An outdoor robot has its stop button, charge socket, payload socket, key switch and antenna together on deck. They need a common carrier that comes off with them for wiring.

Datum: the middle of the deck's opening; u along it, mm.

- The opening is 278 × 52 with round ends. A seal cord runs round it, 31 from a 226 long centre line.
- The deck has 24 M5 threads, 39.5 from that line: nine on each side at 28.25 pitch and three round each end at 45° steps.
- On the centre line: stop button for a 22.3 hole at u −71, three fittings for 19.2 holes at −26, 19 and 64, antenna for a 6.5 hole at 113. Each seals with an O-ring on a flat face.
- A fist may strike the stop button with 250 N.
- IP67; edges touched by hand.
- 20 a year.

All the work is in the outline and the holes, so a flat plate is enough. It is laser-cut from 5052 sheet, brushed and anodised.

The plate is 320 × 94 mm with round ends. It follows the seal cord at a constant distance and leaves 4.75 mm of metal outside the screw holes.

The blow on the stop button sets the thickness. Across the 52 mm opening, 250 N gives 250 × 52 / 4 = 3,250 N·mm. A 52 mm wide strip, less the 22.3 mm hole, has 79 mm³ at 4 mm thickness, so the stress is 41 MPa. The alloy yields at about 190 MPa. The stiffness also helps keep the cord pressed between screws.

Both outer edges are broken 0.3 mm for the hands. The hole edges stay plain, so the O-rings have their full flat face.

CAD program (CadQuery, mm):

```python
"""Switch panel."""

import math
import cadquery as cq

CLEAR = {3: 3.4, 4: 4.5, 5: 5.5, 6: 6.6, 8: 9.0}
EDGE_BREAK = 0.3  # on cut edges that a hand meets: by chamfer mill on plate and bar, by brush on sheet
COVER_SPAN = 226
COVER_ROW = 9
COVER_SCREW_R = 39.5
COVER_PITCH = COVER_SPAN / (COVER_ROW - 1)
SWITCH_R = 47
SWITCH_T = 4
STOP_Y = -71
FITTING_PITCH = 45
ANTENNA_Y = 113
FITTING_Y = [STOP_Y + FITTING_PITCH * k for k in (1, 2, 3)]
STOP_HOLE = 22.3
FITTING_HOLE = 19.2
ANTENNA_HOLE = 6.5


def cover_screws():
    """Two rows, and three screws round each end."""
    rows = [(COVER_PITCH * k - COVER_SPAN / 2, s * COVER_SCREW_R) for s in (-1, 1) for k in range(COVER_ROW)]
    ends = [(s * (COVER_SPAN / 2 + COVER_SCREW_R * math.cos(a)), COVER_SCREW_R * math.sin(a)) for s in (-1, 1) for a in (-math.pi / 4, 0, math.pi / 4)]
    return rows + ends


panel = (
    cq.Workplane("XY")
    .slot2D(COVER_SPAN + 2 * SWITCH_R, 2 * SWITCH_R)
    .extrude(SWITCH_T)
    .faces("|Z")
    .edges()
    .chamfer(EDGE_BREAK)
)

for d, places in (
    (CLEAR[5], cover_screws()),
    (STOP_HOLE, [(STOP_Y, 0)]),
    (FITTING_HOLE, [(y, 0) for y in FITTING_Y]),
    (ANTENNA_HOLE, [(ANTENNA_Y, 0)]),
):
    panel = panel.faces(">Z").workplane(origin=(0, 0, SWITCH_T)).pushPoints(places).hole(d)

result = panel
```
